Under the floor of a pool cleaning robot, a valve must close a drain while the pump sucks on the bin, with up to 0.03 bar, and open by the water's weight when the robot is lifted out. The drain is a row of four windows, 76 × 30 mm in all, with 3 mm bars between. Measured from its centre, a clamping strip 10 mm wide lies along y −22 with 2.9 mm screws at x ±24, and two more screws at x ±24, y 24 have heads 5.5 mm across that must stay clear. The pool floor is 9 mm below. Chlorinated water and sunlight act on it, and each robot has two, which makes 60,000 a year.

A hinge would catch grit, so the valve is a sheet of EPDM rubber that bends along the edge of its clamping strip. EPDM stands chlorinated water and sun.

At 1.5 mm the sheet is soft enough to hang open under the bin's water. The suction presses it up with 0.003 × 2,280 = 7 N, and the bars support it, so it spans only about 17 mm at a time.

It measures 84 × 47.5 mm. That laps the windows by 4 mm at the ends and 4.5 mm at the free edge, enough to seal. The free edge stops at y 19.5, which leaves 1.7 mm to the screw heads. Two 3.3 mm holes take the strip's screws. With rounded corners and one thickness, it is cut by a steel-rule die.

CAD program (CadQuery, mm):

```python
"""Drain flap. Under the floor: the pump sucks it shut, and the water in the bin opens it."""

import cadquery as cq

CLEAR = 3.3
FLAP_T = 1.5
DRAIN_FLAP_SCREWS = [(-24, -22), (24, -22)]

X0, X1, Y0, Y1, R = -42, 42, -28, 19.5, 4

result = (
    cq.Workplane("XY")
    .center((X0 + X1) / 2, (Y0 + Y1) / 2)
    .rect(X1 - X0, Y1 - Y0)
    .extrude(FLAP_T)
    .edges("|Z")
    .fillet(R)
    .copyWorkplane(cq.Workplane("XY"))
    .pushPoints(DRAIN_FLAP_SCREWS)
    .circle(CLEAR / 2)
    .cutBlind(FLAP_T)
)
```
